This part tells the controller where a slider is, by breaking the light beams of slot sensors fixed along the base. Datum: the midpoint of two M2.5 threads, 9 mm apart, in the slider's vertical side face.

- The face is a shallow recess. It ends 3.5 mm above the datum and 9 mm to one side. On the other side a grease nipple starts at 9.5 mm.
- The sensors have slots 5 mm wide and 9 mm deep, open at the top. The slots' middle plane lies 0.6 mm out from the recessed face. Their tops are 7.5 mm below the datum, their floors 16.5 mm below.
- At each end of the stroke a beam lies 8.5 mm ahead of the datum. It must be broken when the slider runs 1 mm too far, and not before.
- Speed is 1 m/s; 300 a year.

The width follows from the beams: 8.5 less 1 mm is 7.5 mm to each side, so the flag is 15 mm wide. That also keeps it 2 mm off the grease nipple.

It can stay flat, because the slots lie almost in the plane of the face. With 1.21 mm sheet its middle sits 0.6 mm out, in the centre of the slot, with 1.9 mm free on each side. It is 17.2 mm high, from 3.2 mm above the screws to 14 mm below. So it dips 6.5 mm into the sensor and clears the floor by 2.5 mm.

I cut it by laser from 304 and tumble it. Two holes of 2.9 mm take the screws, and the corners have a radius of 1 mm.

CAD program (FreeCAD, mm):

```python
"""Sensor flag. Lies flat, with its screw holes on y = 0."""

import FreeCAD as App
import Part
from FreeCAD import Vector

CLEAR = {2.5: 2.9, 3: 3.4, 4: 4.5, 5: 5.5}  # ISO 273 medium
SIDE_HOLE_Z = 67.5
FLAG_SCREW_X = 4.5
FLAG_W, FLAG_T, FLAG_Z, FLAG_R = 15, 1.21, (53.5, 70.7), 1

flag = Part.makeBox(FLAG_W, FLAG_Z[1] - FLAG_Z[0], FLAG_T,
                    Vector(-FLAG_W / 2, FLAG_Z[0] - SIDE_HOLE_Z, 0))
corners = [e for e in flag.Edges if e.BoundBox.ZLength > FLAG_T / 2]
flag = flag.makeFillet(FLAG_R, corners)
for x in (-FLAG_SCREW_X, FLAG_SCREW_X):
    flag = flag.cut(Part.makeCylinder(CLEAR[2.5] / 2, FLAG_T + 2, Vector(x, 0, -1)))

result = flag
Part.show(result)
```
